A pair of these uprights forms the spine of a robot with a screen on top. Datum: the middle of the foot, on a steel deck.

- **Deck:** two M6 screws from below, 20 mm ahead of and behind the middle, each with 12 mm of thread.
- **Top plate:** it slopes up rearward at 21 degrees and crosses the centreline 760 mm up. Two M6 screws, square to it, lie 16 mm forward and 14 mm rearward of that point along the slope, each with 14 mm of thread.
- **Side brackets on the outer face:** M5 screws with 10 mm of thread, 18 mm ahead of and behind the centreline at heights of 356, 481 and 681 mm, and 18 mm ahead only at 226 and 306 mm.

Cable clips are stuck to the inner face, which must stay flat. A 10 N touch on the screen, up to 1,070 mm above the foot, is shared by the pair and must not make the picture sway. 3,000 a year.

Flat bar gives every neighbour a face to bolt to. I take 60 x 12 mm in 6061-T6, with the 60 mm along the push on the screen. Each rail then bends by 5 N x 1070³ / (3 x 69,000 x 216,000) = 0.14 mm, at under 1 MPa.

The 12 mm thickness comes from the screws. An M6 thread in the end leaves 3 mm of metal on each side, and the M5 screws, with 10 mm of thread, end inside the bar. Nothing then stands out under the cable clips.

The bar is sawn square at the foot and mitred at 21 degrees at the top, so the sloping plate lies flat on it. It is 748 mm long at the front edge and 771 mm at the rear. All holes are drilled and tapped in a jig, 18 mm deep in the ends and right through in the sides. Through holes let the same piece serve left and right.

CAD program (CadQuery, mm):

```python
"""Rail. The origin lies on the floor, 294 mm below the middle of the foot; -x is ahead."""

import math
import cadquery as cq

WALL = 3
BAND_TOP = 297
COLLAR_Z, COLLAR_SLOPE = 1087, 21
COLLAR = cq.Plane(
    origin=(0, 0, COLLAR_Z),
    xDir=(math.cos(math.radians(COLLAR_SLOPE)), 0, math.sin(math.radians(COLLAR_SLOPE))),
    normal=(-math.sin(math.radians(COLLAR_SLOPE)), 0, math.cos(math.radians(COLLAR_SLOPE))),
)
DECK_TOP = BAND_TOP - WALL
RAIL_WIDE, RAIL_T, RAIL_FOOT_X, RAIL_SCREW_X = 60, 12, 20, 18
CHANNEL_SCREWS_Z = (775, 975)
APRON_SCREWS_Z = (520, 600)
WAIST_SCREW_Z = 650
YOKE_Z = -31
RAIL_TOP_SCREWS = [(x, 0) for x in (-28, 2)]

RAIL_SIDE_HOLES = [(s * RAIL_SCREW_X, z) for s in (-1, 1) for z in (*CHANNEL_SCREWS_Z, WAIST_SCREW_Z)] + [(-RAIL_SCREW_X, z) for z in APRON_SCREWS_Z]
RAIL_TAP = 18


def make_rail():
    foot = cq.Workplane("XY", origin=(0, 0, DECK_TOP))
    top = cq.Workplane(COLLAR).workplane(offset=YOKE_Z)

    rail = foot.rect(RAIL_WIDE, RAIL_T).extrude(COLLAR_Z - DECK_TOP)
    rail = rail.cut(top.rect(200, 100).extrude(60 - YOKE_Z))  # mitred to the sloping top plate

    # all holes are tapped
    rail = rail.cut(cq.Workplane("XZ").pushPoints(RAIL_SIDE_HOLES).circle(5 / 2).extrude(10, both=True))
    rail = rail.cut(foot.pushPoints([(-RAIL_FOOT_X, 0), (RAIL_FOOT_X, 0)]).circle(6 / 2).extrude(RAIL_TAP))
    rail = rail.cut(top.pushPoints(RAIL_TOP_SCREWS).circle(6 / 2).extrude(-RAIL_TAP))
    return rail


result = make_rail()
```
